- Purpose: lead cold air straight through the middle of a finned heatsink to a second processor behind it.
- Flow: 9.4 l/s reaches the heatsink, and at least 40% should pass here, with 130 Pa available.
- Above it: the underside of a nickel-plated aluminium frame, 108 mm long, to which it is soldered at 160 to 180 °C.
- Beside it: fins standing at x = ±10.3 from the centre line, over the full length.
- Below it: a duct roof, 21.5 mm from the frame. A label is stuck to this side.
- Air on the fin side is up to 30 K warmer and must not mix in.
- 50,000 a year.

A closed tube keeps the two air streams apart. At 20 x 21 mm outside with 0.5 mm walls it opens 19 x 20 mm, or 380 mm². Half the flow, 4.7 l/s, then moves at about 12 m/s. That is a velocity head of 88 Pa, which leaves something for the losses at the ends.

It runs the frame's whole 108 mm, so warm air can't enter part-way. Each side wall stands 0.3 mm from the nearest fin.

I fold it from aluminium 1050-H14 sheet round a mandrel, the two lips first and then the walls. The inside bend radius equals the sheet thickness. The edges meet in a 0.5 mm butt seam, which I put on the soldered side: the frame closes it there, and the label side stays whole. Nickel plating lets the solder wet it.

The model, in FreeCAD:

```python
"""Air channel."""

import FreeCAD as App
import Part
from FreeCAD import Vector

BASE_L = 108
FIN_H = 21
CHANNEL_W, CHANNEL_T, CHANNEL_R, SEAM = 20, 0.5, 0.5, 0.5


def rounded_bar(width, height, radius):
    bar = Part.makeBox(
        width, BASE_L, height, Vector(-width / 2, -BASE_L / 2, (FIN_H - height) / 2)
    )
    long_edges = [e for e in bar.Edges if abs(e.tangentAt(e.FirstParameter).y) > 0.99]
    return bar.makeFillet(radius, long_edges)


outer = rounded_bar(CHANNEL_W, FIN_H, CHANNEL_R + CHANNEL_T)
inner = rounded_bar(CHANNEL_W - 2 * CHANNEL_T, FIN_H - 2 * CHANNEL_T, CHANNEL_R)
# butt seam, on the soldered side
seam = Part.makeBox(
    SEAM, BASE_L, 4 * CHANNEL_T, Vector(-SEAM / 2, -BASE_L / 2, FIN_H - 2 * CHANNEL_T)
)

result = outer.cut(inner).cut(seam)
Part.show(result)
```
